Please design the plate that closes the top of a welded steel pedestal and carries a welding robot. Datum is the centre of the robot's mounting face, x forward.

The robot's cast foot is 460 mm square and 30 mm thick. Eight M20 × 80 class 12.9 bolts on 3 mm washers hold it, at (±195, ±150) and (±150, ±195), each tightened to 203 kN. Two 12 mm dowels stand at (210, ±100). An emergency stop adds about 10 kN m of overturning moment.

Below is a rectangular column, 460 mm along x and 510 along y outside, with 10 mm mild steel walls and weld seams in its inside corners. The robot needs a flat seat after all welding is done. Indoor use, painted. 400 a year.

The bolt preload sets the thickness. The moment adds only about 10 kN to the worst bolt, but 203 kN must not strip the threads. In S235, 38 mm of thread holds 0.58π × 20 × 38 × 216 MPa = 299 kN, half as much again. The bolt reaches 47 mm below the foot, so its tip stands 9 mm through and only full threads carry.

A 38 mm edge on 10 mm walls would make an uneven weld. So the rim that lies on the walls is 23 mm thick, and the other 15 mm is a spigot of 438 × 488 mm that drops between them with 1 mm of play. Its R20 corners clear the inside seams. Beside the outermost threads 14 mm of steel remains.

The blank is flame cut from 40 mm plate, and rim and spigot are milled. Facing, tapping and reaming wait until after welding, because the heat pulls the plate out of flat. A 240 mm hole is left in the middle.

The part in build123d (millimetres):

```python
"""Top plate. z = 0 is the underside of its spigot; the robot's mounting face, the brief's datum, is at z = 38."""

from typing import NamedTuple
from build123d import *

LEAD = 0.5
PITCH = {3: 0.5, 4: 0.7, 5: 0.8, 6: 1, 8: 1.25, 10: 1.5, 12: 1.75, 16: 2, 20: 2.5}
TAP_DRILL = {3: 2.5, 4: 3.3, 5: 4.2, 6: 5, 8: 6.8, 10: 8.5, 12: 10.2, 16: 14, 20: 17.5}
CLEARANCE = {3: 3.4, 4: 4.5, 5: 5.5, 6: 6.6, 8: 9, 10: 11, 12: 13.5, 16: 17.5, 20: 22}
COUNTERBORE = {3: 6.5, 4: 8, 5: 10, 6: 11, 8: 15, 10: 18, 12: 20, 16: 26, 20: 40}
FLIP = Rot(180, 0, 0)


def lift(z):
    return Pos(0, 0, z)


def spots(at, *points):
    return [at * Pos(*p) for p in points]


def corners(at, width, height):
    return spots(at, *[(u * width / 2, v * height / 2) for u in (-1, 1) for v in (-1, 1)])


class Cut(NamedTuple):
    """A machined feature that stands on its floor: face, seat, deep seat, bore, slot, hole, blind, spot, ream or tap. size is a diameter, or width, length and corner radius."""
    kind: str
    floor: Location
    size: float | tuple
    height: float
    spigot: float = 0  # diameter left standing in the middle of a face
    run_out: float = 0  # tap drill below the thread

    def moved(self, by):
        return self._replace(floor=by * self.floor)


def tapped(places, d, depth, through=False):
    return [Cut("tap", p * lift(-depth), d, depth, run_out=0 if through else 2 * PITCH[d]) for p in places]


def sunk(kind, places, d, depth):
    return [Cut(kind, p * lift(-depth), d, depth) for p in places]


class Screws(NamedTuple):
    """A set of like screws: the faces under their heads, their size, the thickness that they clamp, and that of a washer on the face."""
    places: list
    d: int
    length: int
    grip: float
    washer: float = 0

    def moved(self, by):
        return self._replace(places=[by * p for p in self.places])

    def holes(self, depth=None):
        return sunk("hole", self.places, CLEARANCE[self.d], depth or self.grip)

    def holes_from_behind(self):
        return [Cut("hole", p * FLIP, CLEARANCE[self.d], self.grip) for p in self.places]

    def counterbores(self, height, skip=0):
        return [Cut("spot", p * lift(-skip), COUNTERBORE[self.d], height) for p in self.places]

    def taps(self, through=0):
        return tapped([p * lift(-self.grip) for p in self.places], self.d, through or self.length - self.washer - self.grip + 2 * PITCH[self.d], bool(through))


def machined(cuts):
    """The metal that these features take away."""
    solids = []
    for cut in cuts:
        if isinstance(cut.size, tuple):
            with BuildSketch() as outline:
                RectangleRounded(*cut.size)
            tool = Solid.extrude(outline.face(), (0, 0, cut.height))
        else:
            r, h, core = cut.size / 2, cut.height, cut.spigot / 2
            foot = [(0, -cut.run_out), (TAP_DRILL[cut.size] / 2, -cut.run_out), (TAP_DRILL[cut.size] / 2, 0)] if cut.run_out else [(core, 0)]
            mouth = [(r, h - LEAD), (r + LEAD, h)] if cut.kind == "seat" else [(r, h)]
            tool = turned([*foot, (r, 0), *mouth, (core, h)], 0)
        solids.append(cut.floor * tool)
    return solids


def eased(profile, edge):
    """A profile of (radius, z), drawn anticlockwise, with its square outside corners chamfered."""
    out = []
    for a, b, c in zip(profile[-1:] + profile[:-1], profile, profile[1:] + profile[:1]):
        u, v = (Vector(b) - Vector(a)), (Vector(c) - Vector(b))
        square = edge and b[0] > 0 and u.normalized().cross(v.normalized()).Z > 0.99 and min(u.length, v.length) > 2 * edge
        out += [tuple(Vector(b) - u.normalized() * edge)[:2], tuple(Vector(b) + v.normalized() * edge)[:2]] if square else [b]
    return out


def turned(profile, edge=LEAD):
    """A body of revolution about z."""
    return Solid.revolve(Face(Wire.make_polygon([(r, 0, z) for r, z in eased(profile, edge)])), 360, Axis.Z)


BASE_FOOT_T = 30
BASE_BOLTS = Screws(corners(lift(BASE_FOOT_T + 3), 390, 300) + corners(lift(BASE_FOOT_T + 3), 300, 390), 20, 80, BASE_FOOT_T + 3)  # on washers of 300 HV
BASE_DOWELS = spots(Location(), (210, -100), (210, 100))
COLUMN_X = 460
COLUMN_Y = 510
COLUMN_T = 10
TOP_T = 38
TOP_RIM = 23
TOP_PLAY, TOP_SPIGOT_R, TOP_HOLE_R = 1, 20, 120
TOP_SPIGOT = [side - 2 * (COLUMN_T + TOP_PLAY) for side in (COLUMN_X, COLUMN_Y)]  # it goes down between the walls, and the base bolts' threads run on through it
TOP_CUTS = [c.moved(lift(TOP_T)) for c in BASE_BOLTS.taps(TOP_T) + sunk("ream", BASE_DOWELS, 12, 15)]


def top_blank(t):
    with BuildPart() as blank:
        with BuildSketch():
            RectangleRounded(*TOP_SPIGOT, TOP_SPIGOT_R)
        extrude(amount=TOP_T - TOP_RIM)
        with BuildSketch(Plane.XY.offset(TOP_T - TOP_RIM)):
            Rectangle(COLUMN_X, COLUMN_Y)
        extrude(amount=TOP_RIM + t - TOP_T)
        Hole(TOP_HOLE_R)
    return blank.part


with BuildPart() as plate:
    add(top_blank(TOP_T))
    add(machined(TOP_CUTS), mode=Mode.SUBTRACT)

result = plate.part
```
